Every drive tray is sold with a key, and any key must work any tray: 50,000 a year.
- The keyway is a ring, 3.7 mm outside and 1.9 inside at its mouth, 2.5 deep, narrowing by 2° a side.
- The centre post has a round notch of 0.45 radius at the bottom. Two webs, 0.9 wide, cross the ring left and right and rise 1.4 from its floor.
- Pushed home, the key's end must press a sprung plate level with that floor, with about 1 N.
- It then turns 90°, with 0.3 N m at most by hand.
- A knob 8 across stands 13.5 to the left of the keyway and 13 beyond its mouth. Fingers must get past it.
- It lives on a key ring.

The working end is a thin tube with an inner nib and two slots. I die-cast the whole key in zinc, with a slide to form the hollow, and nickel plate it for the pocket.

The bit follows the keyway with 0.06 of play all round, so it is 3.58 outside and 2.02 inside at the mouth. The nib fits the notch, so it enters one way only, and the slots straddle the webs, which take the torque.

The bow is a 12 mm disc with a 6 mm hole for the ring. It is centred 14.5 beyond the keyway's mouth, so much of it stands past the knob. Turned flat, it clears the knob by 13.5 - 4 - 6 = 3.5 mm.

The weak spot is the prongs, about 0.6 thick at their tips. I estimate that 0.3 N m against a stop makes the slot corners yield and spreads the prongs by 0.04, still within their play. A steel key would hold, but needs machining.

The part in CadQuery (millimetres):

```python
"""Key. As it stands in the lock: z = 0 lies 1.5 inside the keyway's mouth, z points out of the lock and y up. It pushes the tumbler until its end lies on the keyway's floor."""

import math

import cadquery as cq

LEVER_T = 0.8
BEZEL_H = 1.5
KEYWAY_D, KEY_POST, KEY_NOTCH, KEYWAY_DRAFT = 3.7, 1.9, 0.9, 2
WARD_W, WARD_H = 0.9, 1.4  # two webs on the keyway's floor take the key's torque and keep a plain tube off the tumbler
GATE = 0.2  # room before and behind the tumbler while the key is home
KEYWAY_FLOOR = LEVER_T + GATE
KEY_PLAY, KEY_L, BOW_D, BOW_HOLE, BOW_T = 0.06, 16, 12, 6, 3.8  # the key that comes with the tray


def keyway(play=0):
    """The room for a tubular key with one nib and two slots."""
    profile = (
        cq.Sketch()
        .circle(KEYWAY_D / 2 - play)
        .circle(KEY_POST / 2 + play, mode="s")
        .push([(0, -KEY_POST / 2)])
        .circle(KEY_NOTCH / 2 - play)
        .reset()
        .clean()
        .faces()
        .val()
    )
    draft = (BEZEL_H + KEYWAY_FLOOR) * math.tan(math.radians(KEYWAY_DRAFT))

    def drafted(wire, offset):
        top = wire.moved(cq.Location((0, 0, BEZEL_H)))
        end = wire.offset2D(offset, "intersection")[0].moved(cq.Location((0, 0, -KEYWAY_FLOOR)))
        return cq.Workplane(obj=cq.Solid.makeLoft([top, end]))

    # the wall thins towards the floor from both sides
    room = drafted(profile.outerWire(), -draft).cut(drafted(profile.innerWires()[0], draft))
    webs = (
        cq.Workplane("XY", origin=(0, 0, -KEYWAY_FLOOR))
        .rect(2 * KEYWAY_D, WARD_W + 2 * play)
        .extrude(WARD_H + 2 * play, taper=KEYWAY_DRAFT)
    )
    return room.cut(webs)


bit = keyway(KEY_PLAY)
bow = (
    cq.Workplane("YZ", origin=(-BOW_T / 2, 0, KEY_L))
    .circle(BOW_D / 2)
    .circle(BOW_HOLE / 2)
    .extrude(BOW_T)
    .edges("%CIRCLE")
    .fillet(1)
)
shank = (
    cq.Workplane("XY", origin=(0, 0, BEZEL_H))
    .circle(KEYWAY_D / 2 - KEY_PLAY)
    .extrude(KEY_L - BEZEL_H - (BOW_D + BOW_HOLE) / 4)
)

result = bow.union(shank).union(bit)
```
